- This is the outer, visible layer of the wall of a woven basket, at the two places where the handle is pivoted. It must show red.
- Heights are from the table. The bottom band covers 0 to 12 mm and the rim band 46 to 58 mm; neither end may show beyond them.
- Behind it stands a plain splint, 12 mm wide, that takes most of the load.
- Thickness available in the floor's notch: 0.7 mm. The notch has a flat seat 12 mm wide.
- A 3 mm rivet passes through on the centre line at 52 mm.
- Its share of the pull at the rivet is up to 10 N, along its length.
- Woven strips press on its long edges.
- 20,000 a year, for indoor use.

A strip of dyed maple veneer does this job, with the grain running lengthwise because the pull does. It is 12 mm wide to match the splint behind it and the notch, and 0.6 mm thick to fit the 0.7 mm available.

The length is 56 mm. Standing from 1 to 57 mm above the table, it stops 1 mm inside the outer edge of each band, so neither end shows.

The rivet hole is 3.2 mm, which gives the 3 mm shank 0.2 mm of play. It lies 51 mm from the lower end and leaves 3.4 mm of wood above it. Taking 8 MPa in shear along the grain, that wood holds 2 × 3.4 × 0.6 × 8 = 33 N against 10 N.

The strip is cut to length flat. The hole is drilled once the layers of the rim are fixed together, so that they line up.

CAD program (OpenSCAD, mm):

```openscad
// Red pivot upright. Z = 0 is its lower end, which stands 1 mm above the table.

$fn = 96;

body_h = 58;
upright_w = 12;
upright_z = 1;  // both ends stop this far short of the bands' edges
upright_l = body_h - 2 * upright_z;
red_t = 0.6;
band_w = 12;
rim_z = body_h - band_w / 2;  // middle of the rim bands, and the handle's axis
pivot_hole = 3.2;  // in the wall, drilled in one pass through the tacked rim

module upright(thickness) {
    translate([-thickness / 2, -upright_w / 2, 0])
        cube([thickness, upright_w, upright_l]);
}

module pivot_hole_cutter(thickness) {
    translate([0, 0, rim_z - upright_z])
        rotate([0, 90, 0])
            cylinder(h = 2 * thickness, d = pivot_hole, center = true);
}

difference() {
    upright(red_t);
    pivot_hole_cutter(red_t);
}
```
